Each corner of a robot's platform needs a part that passes the load of a hollow leg, 70 mm square, into a concrete floor and takes one M12 anchor. Measured from the leg's axis, the deck overhead ends 41 mm outward and lies 105 mm above the part, and the anchor has to be drilled and tightened from above with the platform in place. The leg is closed at its top by the deck. A robot crash can lift the anchor point with 3 kN. Yearly need: 1,200, for use indoors in oil mist.

A flat plate does this job: 150 × 82 × 8 mm in S235, laser cut with both holes and welded under the leg.

The 14 mm anchor hole lies 84 mm outward of the leg's axis. That is 43 mm beyond the deck's edge, so a hammer drill and a socket come straight down. The price is a 49 mm lever from the leg's face. At 3 kN it bends the plate with 147 N m, and a section of 82 × 8 mm then carries 168 MPa, below the 235 MPa yield. A 6 mm plate would reach about 300 MPa and bend.

Around the leg 6 mm of plate stays free on three sides for the weld. An 8 mm hole on the leg's axis vents the leg, which would otherwise be sealed as the last weld closes.

CAD program (CadQuery, mm):

```python
"""Platform foot. The origin is the middle of its underside; +x points outward, and the leg's axis stands at x = -34."""

import cadquery as cq

PAD_L, PAD_W, PAD_T, PAD_OUT = 150, 82, 8, 34
VENT_D, ANCHOR_D, ANCHOR_AT = 8, 14, 50

foot = (
    cq.Workplane("XY")
    .box(PAD_L, PAD_W, PAD_T, centered=(True, True, False))
    .edges("|Z")
    .fillet(4)
)
foot = foot.cut(cq.Workplane("XY").center(ANCHOR_AT, 0).circle(ANCHOR_D / 2).extrude(PAD_T))
foot = foot.cut(cq.Workplane("XY").center(-PAD_OUT, 0).circle(VENT_D / 2).extrude(PAD_T))  # vents the welded leg

result = foot
```
